This piece closes the underside of a robot vacuum's sprung front bumper. It moves with the bumper, guides it and stops it from coming off.

Positions are from the robot's upright centreline; y is forward, heights are above the floor.
- Bumper: half ring, 165 mm radius, lower edge at 28. Six bosses with 1.7 mm pilots at radius 160.8, at 10, 42, 74, 106, 138 and 170 degrees from the right.
- Fixed ledge: out to radius 157, and beside the slots, from y = 0 to 20, to x = ±159.3; heights 22.3 to 24.3. It is notched at each boss, 5.5 to either side, 4 ahead and 8 behind.
- Two slots in the ledge at x = ±155, from y = 7 to 17. Each is 2.6 wide at the front and widens to 5.6 behind.
- The fixed body's rim begins at y = 0.

Stroke is 4 mm rearward and 1.5 mm aside. A slanting push can put 20 N on one slot. Keep above 16 mm, for thresholds. 50,000 a year.

I make one half ring of L section in ABS: a 2 mm floor at height 20 to 22 that runs under the ledge's edge with 0.3 mm to spare, and an outer wall that rises to the bumper's edge. The lower outside corner slopes in from radius 165 at height 22.25 to 163.5 at height 20, so a threshold meets a slope.

Two pegs, 2 mm wide and 6 mm long, stand up into the slots. At rest each touches the slot's front end, and 4 mm remain behind it, so the pegs are both guide and stop. With 20 N sideways, at most 2.3 mm above the floor, a peg's root sees about 12 MPa.

The wall's inner face runs straight down to the floor at radius 163. An inner face that slopes in to 161.4 at the floor, alongside a larger outside slope, would miss the 1.5 mm aside: at full rearward stroke, at radius 161.6 level with the ledge's underside, it meets the ledge's corner at x = 159.3, y = 20 after only 0.5 mm. With the bumper 4 mm back and 1.5 mm aside, the ledge's corner lies at radius √(160.8² + 24²) = 162.6 from the strip's centre, so 0.4 mm stays free. The outside slope is small enough to keep the wall 1.5 mm thick where it meets the floor.

Six 7.2 mm bosses pass through the ledge's notches to the bumper. The screw heads sink into 4.8 mm wells, so nothing hangs below the strip.

The ends stop at y = 4.6, which leaves 0.6 mm to the body at full stroke. Pegs, bosses and wells all point up or down, so a plain two-part mould forms them.

CAD program (CadQuery, mm):

```python
"""Bumper strip."""

from math import cos, radians, sin
import cadquery as cq

WALL = 2
DRAFT = 0.6
CLEAR = 2.5
BUMPER_R = 165
BUMPER_FOOT = 28
BUMPER_END = 4.6
STRIP_FOOT = 20
STRIP_SCREW_R = 160.8
STRIP_SCREW_ANGLES = (10, 42, 74, 106, 138, 170)
GUIDE_PEG = (155, 14)


def polar(r, angle):
    return r * cos(radians(angle)), r * sin(radians(angle))


STRIP_SCREWS = [polar(STRIP_SCREW_R, angle) for angle in STRIP_SCREW_ANGLES]


def level(z):
    return cq.Workplane("XY", origin=(0, 0, z))


def both(x, y):
    """The point and its mirror image on the other side."""
    return [(x, y), (-x, y)]


def turned(profile, arc=360):
    """A profile of (radius, z) revolved about an upright axis."""
    return cq.Workplane("XZ").polyline(profile).close().revolve(arc, (0, 0, 0), (0, 1, 0))


def make_bumper_strip():
    floor = STRIP_FOOT + WALL
    height = BUMPER_FOOT - STRIP_FOOT

    # the wall clears the ledge's corner with the bumper back and aside
    strip = turned(
        [
            (156.5, STRIP_FOOT),
            (BUMPER_R, STRIP_FOOT),
            (BUMPER_R, BUMPER_FOOT),
            (BUMPER_R - 1.9, BUMPER_FOOT),
            (BUMPER_R - WALL, floor),
            (156.5, floor),
        ],
        arc=180,
    )

    x0, x1, y1 = GUIDE_PEG[0] - 1.2, 158, GUIDE_PEG[1] + 6
    guides = level(STRIP_FOOT).pushPoints(both((x0 + x1) / 2, y1 / 2)).rect(x1 - x0, y1).extrude(WALL)
    pegs = level(floor).pushPoints(both(*GUIDE_PEG)).rect(2, 6).extrude(2.8)
    bosses = (
        level(STRIP_FOOT + 1)
        .pushPoints(STRIP_SCREWS)
        .circle(7.2 / 2)
        .extrude(height - 1, taper=DRAFT)
    )
    strip = strip.union(guides).union(pegs).union(bosses)

    outline = turned(
        [
            (0, STRIP_FOOT),
            (BUMPER_R - 1.5, STRIP_FOOT),
            (BUMPER_R, 22.25),
            (BUMPER_R, 26.1),
            (BUMPER_R - 0.1, 27.3),
            (BUMPER_R - 0.7, BUMPER_FOOT),
            (0, BUMPER_FOOT),
        ]
    )
    ends = (
        level(STRIP_FOOT)
        .center(0, (BUMPER_END + 170) / 2)
        .rect(340, 170 - BUMPER_END)
        .extrude(height, taper=DRAFT)
    )
    strip = strip.intersect(outline).intersect(ends)

    pockets = (
        level(STRIP_FOOT)
        .pushPoints(STRIP_SCREWS)
        .circle(4.8 / 2)
        .extrude(height - WALL, taper=DRAFT)
    )
    holes = level(BUMPER_FOOT - WALL).pushPoints(STRIP_SCREWS).circle(CLEAR / 2).extrude(WALL)
    return strip.cut(pockets).cut(holes)


result = make_bumper_strip()
```
